Behind the work cover of a tissue processor, whose top is at 1,105 mm above the floor, a post lifts the touchscreen so that its lower edge stands at 1,121 mm and stays in view. It is welded between two level steel plates of 158 × 74 mm, with facing surfaces at 1,050 and 1,114 mm; measured from their centre, each has screw heads or nuts, up to 7.9 mm wide, at (±70, ±24) and a 28 × 50 mm cable opening centred at (39, 0). Users press the screen backward with up to 30 N, at most 1,303 mm above the floor, and 400 posts are needed a year.

The post must span 64 mm, hide a cable and leave the plates' screws free. A length of 120 × 60 × 2 mm box section in S235 does all three, and sawing it square is the only shaping it needs. It is a stock size. A section of 120 × 70 mm would also fit the plates, but it is not a usual stock size, and 400 posts a year take only 26 m, too little for a special rolling.

Strength does not decide the section. The push bends the post's foot with 30 × 253 = 7,600 N mm, and the section modulus is about 15,100 mm³, so the stress is only 0.5 MPa.

The size comes from the plates. Inside, 116 × 56 mm surrounds the whole cable opening. Outside, the post ends 6 mm short of the screw heads and nuts and leaves a 7 mm ledge for the weld at the front and rear of each plate.

Without these 64 mm the screen's lower edge would sit at 1,057 mm, 48 mm below the top of the work cover.

The model, in CadQuery:

```python
"""Screen post. Z = 0 is its lower end, 1,050 mm above the floor; X and Y start at the plates' centre."""

import cadquery as cq

POST_SIZE = (120, 60)
POST_WALL = 2
POST_L = 64


def pad(w, h, radius, depth):
    return cq.Workplane("XY").rect(w, h).extrude(depth).edges("|Z").fillet(radius)


post = pad(*POST_SIZE, 2 * POST_WALL, POST_L).cut(
    pad(*[size - 2 * POST_WALL for size in POST_SIZE], POST_WALL, POST_L)
)

result = post
```
